Gear backlash would let a quadcopter's 4 g camera head shake in flight. A spring on its tilt axis must keep the gears bearing on one side.

- The head tilts 90° from level to straight down, and up to 4° beyond.
- The torque must always turn it toward level, with 1 to 4 N mm; the servo gives 10 N mm.
- On the head: a round stub 4.2 mm thick and 1.85 mm long. A slot 0.5 mm wide at its top runs in to a 2.2 mm bore that carries a cable and must stay free. With the head level, the slot's rear wall stands directly above the axis.
- On the fixed housing: a grooved rib that starts 4 mm below the axis. The groove's bottom lies 2.66 mm behind the axis.
- It slides on from the stub's free end, without fasteners.
- 100,000 a year.

A torsion coil fits the short stub and gives torque about the right axis. It is wound from 0.3 mm spring steel wire. Fitted, with the head level, it has a mean diameter of 4.9 mm and about 4.2 turns.

- Its rate is 206,000 x 0.3⁴ / (64 x 4.9 x 4.2) = 1.27 N mm per radian. Wound up 65° on fitting, it gives 1.4 N mm with the head level and 3.4 N mm looking down.
- The highest stress is about 1,300 MPa, roughly half the strength of wire this thin. Fatigue life is still to be tested.
- Tilting tightens the coil from 4.6 to 4.3 mm inside, still clear of the 4.2 mm stub.
- Close winding, at a pitch of 0.32 mm, keeps it 1.65 mm long.
- A straight leg of 6.2 mm reaches down into the groove. The other end bends inward into the slot and stops 0.2 mm short of the cable's bore.

The part in build123d (millimetres):

```python
"""Bias spring. It turns the head toward level all through the tilt, so that teeth and journals always bear on one side.

Drawn as fitted, with the head level. It is made with 65 degrees less winding: 4.05 turns at a mean diameter of 5.12.
+z runs along the tilt axis from the stub's free end toward the head, +x points to the rear and +y up.
"""

import math
from build123d import *

SPRING_WIRE = 0.3
SPRING_R = 2.45
SPRING_PITCH = 0.32
SPRING_LEG = 6.2
TANG_R = 0.45
TANG = 0.7
SPRING_TURNS = 4


def polar(r, degrees):
    return r * math.cos(math.radians(degrees)), r * math.sin(math.radians(degrees))


TANG_ANGLE = math.degrees(math.acos((TANG_R - SPRING_WIRE / 2) / (SPRING_R - TANG_R)))  # the last part turn, which brings the tang against the slot's rear wall, at x = 0

height = SPRING_PITCH * (SPRING_TURNS + TANG_ANGLE / 360)
centre = Vector(*polar(SPRING_R - TANG_R, TANG_ANGLE), height)
with BuildPart() as spring:
    with BuildLine() as wire:
        coil = Helix(SPRING_PITCH, height, SPRING_R)
        leg = Line(coil @ 0 - (coil % 0) * SPRING_LEG, coil @ 0)
        bend = TangentArc(coil @ 1, centre - Vector(TANG_R, 0), tangent=coil % 1)
        Line(bend @ 1, bend @ 1 + (bend % 1) * TANG)
    with BuildSketch(Plane(leg @ 0, z_dir=leg % 0)):
        Circle(SPRING_WIRE / 2)
    sweep(path=wire.wire())

result = spring.part
```
